The centre frame of a parcel aircraft is two flat plates 24 mm apart, and this piece holds them apart and screens the gap along one rear quarter from rain and dust. With x measured sideways from the centreline and y rearward from the rotors' middle, both plates have 3.4 mm holes at (90, 86) and (54, 150), and their edge runs from (92, 91) to (58, 113) and on to (58, 208). It starts near an arm clamp whose nearest corner is at about (101, 77), ends near a parachute bay's lug of 7 mm at (51, 202), and must pass outside a battery tray that reaches x = 49 at y = 137. The other side of the aircraft is its mirror image; 400 pieces are needed a year, for −10 to 45 °C.

The plates fix the height and the two screw points; the line between them is mine. A wall 1.2 mm thick follows the plates' edge just inside it, in three straight runs from (98, 83) to (54, 195). It stops about 6 mm short of the clamp and 3.5 mm short of the bay's lug, so it screens the frame but doesn't seal it.

At each pair of plate holes the wall swells to a 7 mm boss. A 2.3 mm pilot runs right through it, so thread-forming screws of 2.9 mm enter from both plates. The boss at x = 54 ends at 57.5, half a millimetre inside the edge.

The piece is the same above and below its middle. Turned over, it becomes its own mirror image and serves the other side, so one shape covers both. I print it in PA12 powder: the cranked line needs no mould, and the 24 mm height comes in one piece with the bosses.

The model, in OpenSCAD:

```openscad
// Rear wall.

$fn = 96;

PILOT = 2.3;
BOSS_D = 7;
THIN = 1.2;
BAY_H = 24;
REAR_WALL = [[98, 83], [90, 86], [54, 110], [54, 150], [54, 195]];
REAR_BOSSES = [REAR_WALL[1], REAR_WALL[3]];

module wall_line(line) {
    for (i = [0 : len(line) - 2])
        hull() {
            translate(line[i]) circle(d = THIN);
            translate(line[i + 1]) circle(d = THIN);
        }
}

module wall(line, bosses) {
    linear_extrude(height = BAY_H, center = true)
        difference() {
            union() {
                wall_line(line);
                for (p = bosses)
                    translate(p) circle(d = BOSS_D);
            }
            for (p = bosses)
                translate(p) circle(d = PILOT);
        }
}

wall(REAR_WALL, REAR_BOSSES);
```
